The rotor core of a ten-pole servo motor is a 56 mm stack of sheets; please design the sheet. It carries two rows of ten arc magnets, each 30° wide and 3 mm thick, with an inner radius of 20 mm, glued on. The stator has twelve slots, so the motor cogs every 6°; the two rows must therefore sit 3° apart. There will be one die only, and it makes one piece a stroke.

The shaft's seat is 22.04 mm across. It has one groove along it, 3 mm wide, with its floor 9.9 mm from the axis. The core is set on it with retaining compound, slides on by hand, and must not slip at 8.78 N m if that compound fails. Speed is 3,000 rpm. At 112 sheets a motor we need 2.24 million a year.

One die has to give two rows 3° apart, so the sheet's key tab is 1.5° out of line with the poles. Half the sheets are bonded into one pack and half into another. The second pack goes on turned over, and its poles land 1.5° the other way.

The sheet is M400-50A, 0.5 mm, stamped to size from varnished strip. Its outside is 40 mm, to suit the magnets. Ten nubs, 1.9 wide and 1 high, fill most of the 2.1 mm between neighbouring magnets and place them while the glue sets.

The bore is 22.08, which leaves 0.04 mm for the compound. The tab is 2.9 wide in the 3 mm groove and ends 0.1 above its floor. If the compound failed, 8.78 N m would put 800 N on 112 tabs: 7 N each, or 5 MPa in shear. Five 4 mm holes lie on a 15.5 mm radius.

The model, in CadQuery:

```python
"""Rotor lamination."""

import cadquery as cq

PLATE_PRESS = 0.04
SHEET = 0.5
POLES = 10
ROW_OFFSET = 3
CORE_D = 40
CORE_SEAT_D = 22
CORE_PLAY = 0.04
NUB_W, NUB_H, CORE_HOLE_D, CORE_HOLE_R = 1.9, 1, 4, 15.5
CORE_KEYWAY_W, CORE_KEYWAY_R, TAB_PLAY = 3, 9.9, 0.1


def rotor():
    """Its tab is half the rows' offset out of line, so that a pack which is turned over makes the second row."""
    # nubs that place the magnets
    nub = (
        cq.Workplane("XY")
        .box(2 * NUB_H, NUB_W, SHEET, centered=(True, True, False))
        .edges("|Z")
        .fillet(0.3)
    )
    tab = (
        cq.Workplane("XY")
        .box(CORE_KEYWAY_W, CORE_KEYWAY_W - TAB_PLAY, SHEET, centered=(False, True, False))
        .edges("|Z")
        .fillet(0.3)
        .translate((CORE_KEYWAY_R + TAB_PLAY, 0, 0))
        .rotate((0, 0, 0), (0, 0, 1), 90 + ROW_OFFSET / 2)
    )
    return (
        cq.Workplane("XY")
        .circle(CORE_D / 2)
        .circle((CORE_SEAT_D + PLATE_PRESS + CORE_PLAY) / 2)
        .extrude(SHEET)
        .polarArray(CORE_D / 2, 180 / POLES, 360, POLES)
        .eachpoint(lambda loc: nub.val().moved(loc), combine=True)
        .union(tab)
        .polarArray(CORE_HOLE_R, 0, 360, POLES // 2)
        .circle(CORE_HOLE_D / 2)
        .cutThruAll()
    )


result = rotor()
```
